Chips of wood and aluminium reach the ends of a ball nut on a router, and a wiper at each end must keep them from the balls and hold the grease in. One design has to serve both ends: 40,000 a year.

- Seat: a recess in the nut, 22.5 mm in diameter and 4.5 deep, with a 0.5 mm corner radius at its floor.
- Shaft: 15.5 mm land with a left-hand groove, lead 5, shaped for 3.175 mm balls on a 16.2 mm circle. It turns at up to 2,400 rpm, and drag must be negligible.
- Lock: an M3 flat-point set screw comes in radially, 2 mm above the recess floor. Seen from outside the nut, it stands clockwise from where the groove's centreline meets the floor's plane: by 16 degrees at one end, by 128 at the other.
- The user must be able to turn it out and replace it.

Drag must be negligible, so the wiper doesn't rub. Centred, its 16 mm bore clears the shaft's land by 0.25 mm, and a round helical ridge lies in the groove with about the same gap. The set screw pushes the wiper 0.1 mm aside, as far as the recess lets it, so the gap to the land is 0.15 mm on the screw's side and 0.35 mm opposite. Chips coarser than 0.35 mm are swept out; finer ones and dust can pass. That misses the brief, and a wiper that doesn't rub will always leave some gap: the router must also have a cover over the screw, such as bellows, to keep the fine chips off.

Acetal slides well on steel if the two do touch, and it moulds cleanly. The ridge spans 340 degrees. Being under one turn, it lets two plain cores part along its crest, with no unscrewing. It still reaches through the whole 4 mm thickness, because 340 degrees of lead is 4.7 mm.

The rim is 0.1 mm smaller in radius than the recess and tapers by 0.5 degrees for the mould. A 0.5 mm chamfer clears the corner radius at the floor.

Two notches, 3.2 mm wide and 112 degrees apart, take the set screw: one for each end of the nut. They run right across the rim, so a pick can turn the wiper by them.

The part in build123d (millimetres):

```python
"""Wiper. Drawn with its outer face at z = 0; the ridge in its bore follows the shaft's groove."""

from math import radians, tan
from build123d import *

DRAFT = 0.5  # degrees
LEAD = 5  # single start, left hand
BALL_D = 3.175  # 1/8 inch
PITCH_D = 16.2  # through the balls' centres
TRACK_D = 15.5
NUT_L = 42
RECESS_D = 22.5
RECESS_DEPTH, RECESS_R = 4.5, 0.5
WINDOW_AT, WINDOW_ANGLE = 16.5, 20  # the nut's first opening for a ball return, from its flanged end and from the set screws; it places the groove
CIRCUITS = 3  # of balls, evenly round the nut
WIPER_T, WIPER_PLAY = 4, 0.1
NOTCH_W, NOTCH_R, NOTCH_FILLET = 3.2, 10.5, 0.4  # right across the rim, to turn it by and to take the set screw; one for each end of the nut
WIPER_GAP = 0.25  # to the shaft's land and groove
RIDGE_ARC = 340  # under one turn, so that it leaves the mould without unscrewing
RIDGE_FROM = (WIPER_T - LEAD * RIDGE_ARC / 360) / 2
ON_BASE = (Align.CENTER, Align.CENTER, Align.MIN)


def wound(rise):
    """The move along the left-hand track that rises so far."""
    return Pos(0, 0, rise) * Rot(0, 0, -360 * rise / LEAD)


def coil(section, turns=1):
    """A section in the XZ plane, swept up the track."""
    return sweep(section, Helix(LEAD, LEAD * turns, PITCH_D / 2, lefthand=True), is_frenet=True, mode=Mode.PRIVATE)


def bead(d, arc):
    """A round bead that follows the balls' centres for so many degrees."""
    with BuildSketch(Plane.XZ, mode=Mode.PRIVATE) as section:
        with Locations((PITCH_D / 2, 0)):
            Circle(d / 2)
    return coil(section.sketch, arc / 360)


WINDOWS = [Pos(0, 0, WINDOW_AT) * Rot(0, 0, WINDOW_ANGLE) * wound(i * (LEAD + LEAD / CIRCUITS)) for i in range(CIRCUITS)]
NUT_GROOVE = WINDOWS[0] * Pos(0, 0, -LEAD / 2)


def in_step(z):
    """The place, so far along the nut, of a piece whose helix follows the nut's groove."""
    return NUT_GROOVE * wound(z - NUT_GROOVE.position.Z)


WIPERS = [in_step(RECESS_DEPTH - WIPER_T), in_step(NUT_L - RECESS_DEPTH + WIPER_T) * Rot(180, 0, 0)]
NOTCHES = [Plane((0, 0, 0), x_dir=Plane(place.inverse()).x_dir, z_dir=(0, 0, 1)) for place in WIPERS]  # each with its x toward a set screw

r = RECESS_D / 2 - WIPER_PLAY
with BuildPart() as wiper:
    Cone(r, r - WIPER_T * tan(radians(DRAFT)), WIPER_T, align=ON_BASE)
    chamfer(wiper.edges().sort_by(Axis.Z)[-1], RECESS_R)
    Hole(TRACK_D / 2 + WIPER_GAP)
    add(wound(RIDGE_FROM) * bead(BALL_D - 2 * WIPER_GAP, RIDGE_ARC))
    Cylinder(RECESS_D / 2, WIPER_T, align=ON_BASE, mode=Mode.INTERSECT)
    with BuildSketch(*NOTCHES), Locations((NOTCH_R, 0)):
        RectangleRounded(NOTCH_W, NOTCH_W, NOTCH_FILLET, align=(Align.MIN, Align.CENTER))
    extrude(amount=WIPER_T, taper=-DRAFT, mode=Mode.SUBTRACT)

result = wiper.part
```
